- Outer housing of a toy robot's wheel drive; the same case serves both sides. 120,000 a year.
- Datum: the axle's line at the motor's face. Places are (across, up); depths run outward.
- Axle: steel, 3 mm, turning, at (0, 0). Its gear, 18.2 mm across, ends at depth 11.85 in a 6 mm hub.
- Spindle: 2 mm, turning, at (0, 11.25), to depth 14; its gear ends at 11.7.
- Fixed 2 mm pins to depth 12.4 at (9.1, 16.5) and (15.5, 24.2); their gears end at 7.9 and 6.
- The motor's pinion, 6.2 mm across, reaches in at (10.5, 32.8), to depth 9. The spindle's gear is 16.7 mm across, the pins' gears 15.7.
- A plate closes it at 1.6, with 2.3 × 8 screws at (−10.3, 17.6), (22, 14.2), (23, 36).
- Chassis wall: at 13.7, leaning 0.6°, with an upright slot 7.4 mm wide for the axle. The first two screw places also take screws from outside.
- The floor is 15 mm below the axle. The chassis's own bottom, 9.2 to 11 mm below the axle, has an opening for the case, 6.3 mm to each side of the axle.
- A pull of 90 N on the wheel arrives through the gear's hub.
- Grease inside, fluff outside.

Acetal runs well on greased steel, so the case is its own set of bearings and needs no bushes. It opens straight, and the core carries the pins of all bores, which keeps the gear centres in one piece of steel.

Under the axle the outline is an arc of 10.8 mm: the gear's 9.1, some 0.4 of room and a 1.2 mm wall. That leaves 4.2 mm above the floor.

I don't leave 90 N to the 1.5 mm end wall alone. A round land, 15 mm across and tilted like the chassis wall, lies against that wall and passes the pull on.

The axle's bore is 3.1 mm and runs 3.7 mm long through a boss of 6.8, which slides down the chassis slot. The spindle's bore is 2.1 mm and blind. The fixed pins are pushed into 1.98 mm, 4.3 and 6.2 mm deep. Bosses reach down to within 0.15 mm of the three upper gears and keep them in place.

The part in OpenSCAD (millimetres):

```openscad
// Gear case.

$fn = 96;

WALL = 1.8;
DRAFT = 0.6;  // degrees, on walls, bosses and the screws' pilot holes; the bores for axle, spindle and pins are straight
PILOT = 1.8;
BOSS = 5;
LEAD_IN = 0.3;  // at the mouths of bores and the ends of shafts
POD_X = 28.2;
FLOOR_Z = 4;
CHASSIS_TOP = 60.3;
SIDE_WALL = [2.1, 1.5];
WHEEL_R = 15;
AXLE_D = 3;
BEARING_PLAY = 0.1;
DRIVE_X = 12.5;
PLATE_T = 1.6;
CASE_FLOOR = 12;
CASE_END = 13.5;
CASE_BOSS = 15.7;
CASE_WALL = 1.3;
MODULE = 0.5;
PINION = 10;
STAGES = [[35, 90], [32, 30], [30, 50], [30, 120]];  // from the axle to the motor: the wheel's teeth, the bearing of its pinion
GEAR_WS = [3.4, 2, 1.5, 1.5];  // face widths, from the axle to the motor
GEAR_Z = 2;
GEAR_GAP = 0.4;
GEAR_PLAY = 0.15;
PIN_D = 2;
PIN_L = 12;
PIN_Z = 0.4;
SPINDLE_L = 20;
SPINDLE_Z = -6;
CASE_OUTLINE = [[10.8, 7.1], [24.6, 12], [26.4, 24], [26, 39], [3, 39], [1.6, 26], [0.2, 22.3], [-3, 21], [-13.5, 20.8], [-13.5, 13.5], [-10.8, 8]];
CASE_SCREWS = [[-10.3, 17.6], [22, 14.2], [23, 36]];
CASE_LAND = 15;
CORNER_R = 2.6;
eps = 0.01;

function shaft(k) = k == 0 ? [0, 0] :
    let (teeth = STAGES[k - 1][0], bearing = STAGES[k - 1][1], reach = MODULE * (teeth + PINION) / 2)
    shaft(k - 1) + reach * [cos(bearing), sin(bearing)];

function wall_inside(z) =
    POD_X - SIDE_WALL[0] + (SIDE_WALL[0] - SIDE_WALL[1]) * (z - FLOOR_Z - WALL) / (CHASSIS_TOP - FLOOR_Z - WALL);

// Where the wheel on shaft k begins; shaft 0 is the axle.
function gear_z(k) = k == len(GEAR_WS) - 1 ? GEAR_Z : gear_z(k + 1) + GEAR_WS[k + 1] + GEAR_GAP;

// A wheel with its pinion, which spans the next wheel; shafts 2 and 3 carry the same gear.
function gear_length(k) =
    let (j = min(k, 2))
    GEAR_WS[j] + GEAR_GAP + GEAR_WS[j - 1] + 0.1;

function gear_end(k) = gear_z(k) + gear_length(k) + GEAR_PLAY;

// The left-hand normal of a heading; it points into a counterclockwise outline.
function inward(heading) = [-sin(heading), cos(heading)];

// The rounded corner at p, between a and b, moved inward by inset.
function corner(a, p, b, inset) =
    let (
        u = p - a,
        v = b - p,
        heading = atan2(u[1], u[0]),
        turn = atan2(u[0] * v[1] - u[1] * v[0], u * v),
        r = sign(turn) * CORNER_R,
        n0 = inward(heading),
        n1 = inward(heading + turn),
        centre = p + r * (n0 + n1) / (1 + n0 * n1),
        steps = ceil(abs(turn) * $fn / 360)
    )
    [for (i = [0 : steps]) centre + (inset - r) * inward(heading + turn * i / steps)];

function drive_outline(points, inset = 0) =
    let (
        r = points[0][0],
        line = concat([[r, 0]], points, [[-r, 0]]),
        steps = $fn / 2
    )
    concat(
        [for (i = [1 : len(line) - 2]) each corner(line[i - 1], line[i], line[i + 1], inset)],
        [for (i = [0 : steps]) (r - inset) * [cos(180 + 180 * i / steps), sin(180 + 180 * i / steps)]]
    );

// The outline from bottom to top, with its walls leaning inward by DRAFT.
module drafted(bottom, top, inset = 0) {
    low = drive_outline(CASE_OUTLINE, inset);
    high = drive_outline(CASE_OUTLINE, inset + (top - bottom) * tan(DRAFT));
    n = len(low);
    polyhedron(
        points = concat(
            [for (p = low) [p[0], p[1], bottom]],
            [for (p = high) [p[0], p[1], top]]
        ),
        faces = concat(
            [[for (i = [0 : n - 1]) i]],
            [[for (i = [0 : n - 1]) 2 * n - 1 - i]],
            [for (i = [0 : n - 1]) [i, n + i, n + (i + 1) % n]],
            [for (i = [0 : n - 1]) [i, n + (i + 1) % n, (i + 1) % n]]
        )
    );
}

// A boss or core pin along z, d across at its tip and wider toward its root.
module post(at, root, tip, d) {
    length = abs(tip - root);
    root_d = d + 2 * length * tan(DRAFT);
    translate([at[0], at[1], min(root, tip)])
        cylinder(h = length, d1 = root < tip ? root_d : d, d2 = root < tip ? d : root_d);
}

// A round hole along z, with a lead-in at its mouth.
module bore(at, mouth, end, d) {
    length = abs(end - mouth);
    translate([at[0], at[1], mouth])
        rotate([end < mouth ? 180 : 0, 0, 0])
            rotate_extrude()
                polygon([
                    [0, -eps],
                    [d / 2 + LEAD_IN + eps, -eps],
                    [d / 2, LEAD_IN],
                    [d / 2, length],
                    [0, length]
                ]);
}

module room() {
    difference() {
        drafted(PLATE_T - eps, CASE_FLOOR, CASE_WALL - 0.1);
        for (p = CASE_SCREWS)
            post(p, CASE_END, PLATE_T - 2 * eps, BOSS - 0.2);
        for (k = [1, 2, 3])
            post(shaft(k), CASE_END, gear_end(k), 3.9);
    }
}

module case() {
    difference() {
        union() {
            difference() {
                drafted(PLATE_T, CASE_END);
                room();
            }
            // these slide down the slot in the chassis
            for (k = [0, 1])
                post(shaft(k), CASE_END - eps, CASE_BOSS, 6.8);
            for (i = [0, 1])
                post(CASE_SCREWS[i], CASE_END - eps, wall_inside(WHEEL_R + CASE_SCREWS[i][1]) - DRIVE_X - 0.02, BOSS);
            // passes a pull on the wheel to the side wall
            translate([0, 0, wall_inside(WHEEL_R) - DRIVE_X - 0.02])
                rotate([180 + atan(wall_inside(1) - wall_inside(0)), 0, 0])
                    cylinder(h = 1, d1 = CASE_LAND, d2 = CASE_LAND + 1);
        }
        for (k = [2, 3])
            bore(shaft(k), gear_end(k), PIN_Z + PIN_L, PIN_D - 0.02);
        bore(shaft(1), gear_end(1), SPINDLE_Z + SPINDLE_L + 0.4, PIN_D + BEARING_PLAY);
        bore([0, 0], CASE_BOSS, 0, AXLE_D + BEARING_PLAY);
        for (p = CASE_SCREWS)
            post(p, PLATE_T - eps, 16, PILOT - 0.2);
    }
}

case();
```
